Floor of a benchtop laboratory instrument; every unit stands on it. x runs from the chamber's centre, y rearward from the door's face; positions are x / y in mm.

M4 screws:
- side frames (with nuts): -224, 167 / 125, 333
- hinge anchors (threaded): ±120.3 / 33
- feet: -218, 161 / 34, 62, 378, 406
- heater hatch: ±90 / 58, 158
- covers: -229, 172 / 170, 300
- drive portal: ±121 / 283, 311
- deck posts: ±153 / 62, 142

M3 board posts: 0, ±104 / 342, 430.

Two heater carriers, 112 x 76 at ±66 / 108, come out downward. Folded panels leave x -237 to 180, y 19 to 437. Leaning on the open door can tilt one anchor with 16.7 N m. The rest weighs about 27.6 kg; the limit is 35 kg. Spilt ethanol may reach it. 600 a year.

Weight decides the material. At 416 x 417 x 6 mm, less the heater opening, the plate holds 907 cm³: 2.4 kg in aluminium. Steel would weigh 7.1 kg and bring the instrument to 34.7 kg.

It is laser-cut from 6061-T6 plate, then chamfered, drilled, tapped and, but for one masked spot, anodised. Six millimetres give an M4 thread 1.5 diameters, so 24 M4 and six M3 screws and posts need no nuts. The side frames and hinge anchors bring their own threads, so their six holes are 4.5 mm clear.

The instrument runs on 230 V mains, and anodising insulates: a plate anodised all over has no sure bond to the earthed side frames. So a spot 10 mm across is masked from anodising on the underside, round the side frame's hole at 167 / 333, and that screw gets a toothed washer under its head. The washer bites the bare aluminium, and the screw leads on into the side frame's nut.

The opening is 254 x 88 mm, which leaves 5 mm at the ends and 6 mm at the sides of the two carriers. A strip 44.5 mm wide remains in front of it, 40 mm beside an anchor's hole. If that strip alone took the tilt as twist, it would see 3 x 16,700 / (40 x 6²) = 35 MPa, far below yield.

The outline stays 0.5 mm clear of the folded panels. Corners have 4 mm radii.

CAD program (CadQuery, mm):

```python
"""Base plate."""

import cadquery as cq

CLEAR4 = 4.5
WIDTH = 435
DEPTH = 440
RIGHT = 189
LEFT = RIGHT - WIDTH
FLOOR = 16
SKIN, SHEET, PLATE = 1, 2, 6  # covers, chassis, base
FOOT_W, FOOT_L, FOOT_INSET, FOOT_SCREWS = 50, 90, 3, 28
FACE, BACK, INSET = 19, DEPTH - SKIN, 7
CH_L = LEFT + INSET
CH_R = RIGHT - INSET
EDGE_BREAK = 0.5
FIT = 0.5
HATCH_L, HATCH_W = 254, 88              # the heaters come out through the base
LEAF_X = 105
LEAF_W = 10
BRACKET_W = 20
BRACKET_X = LEAF_X + (LEAF_W + BRACKET_W) / 2 + 0.3
NEST_Y = 108
FRAME_BACK = 62
LIFT_T = 5
LIFT_Y = NEST_Y + FRAME_BACK + LIFT_T
COLUMN_L = 190
REACH = 44
SENSOR_GAP = 28
SCREW_Y = LIFT_Y + REACH
BOX_T = 8
SADDLE_Y = SCREW_Y + SENSOR_GAP
SADDLE_BACK = SADDLE_Y + BOX_T
SPAN = COLUMN_L + 2 * BOX_T             # from a motor's face to its bush
PORTAL_X = SPAN / 2
CROSS_Y = SADDLE_BACK + REACH
BOARD_Y = 386
BOARD_HOLES = [(x, BOARD_Y + y) for x in (-104, 0, 104) for y in (-44, 44)]

FEET = [(x, y) for x in (LEFT + FOOT_INSET + FOOT_W / 2, RIGHT - FOOT_INSET - FOOT_W / 2)
        for y in (FOOT_INSET + FOOT_L / 2, DEPTH - FOOT_INSET - FOOT_L / 2)]
FOOT_BOLTS = [(x, y + side * FOOT_SCREWS / 2) for x, y in FEET for side in (-1, 1)]
POST_BOLTS = [(x, y) for x in (-153, 153) for y in (62, 142)]
CHASSIS_BOLTS = [(x, (FACE + BACK) / 2 + y) for x in (CH_L + 15, CH_R - 15) for y in (-104, 104)]    # the last earths the plate: masked 10 across underneath
UNDER_BOLTS = [(x, y) for x in (LEFT + 17, RIGHT - 17) for y in (170, 300)]
ANCHOR_BOLTS = [(side * BRACKET_X, FACE + 14) for side in (-1, 1)]
HATCH_BOLTS = [(x, NEST_Y + side * (HATCH_W / 2 + 6)) for x in (-90, 90) for side in (-1, 1)]
PORTAL_BOLTS = [(side * (PORTAL_X + 18), CROSS_Y + y) for side in (-1, 1) for y in (-16, 12)]


def drill(body, points, d):
    return body.faces(">Z").workplane(origin=(0, 0, 0)).pushPoints(points).hole(d)


base = (
    cq.Workplane("XY", origin=(0, 0, FLOOR))
    .moveTo((CH_L + CH_R) / 2, (FACE + BACK - SHEET) / 2)
    .rect(CH_R - CH_L - 2 * (SHEET + FIT), BACK - FACE - SHEET - 2 * FIT)
    .moveTo(0, NEST_Y)
    .rect(HATCH_L, HATCH_W)
    .extrude(PLATE)
    .edges("|Z").fillet(4)
    .faces("|Z").edges().chamfer(EDGE_BREAK)
)
base = drill(base, CHASSIS_BOLTS + ANCHOR_BOLTS, CLEAR4)
base = drill(base, FOOT_BOLTS + HATCH_BOLTS + UNDER_BOLTS + PORTAL_BOLTS + POST_BOLTS, 4)
base = drill(base, BOARD_HOLES, 3)

result = base
```
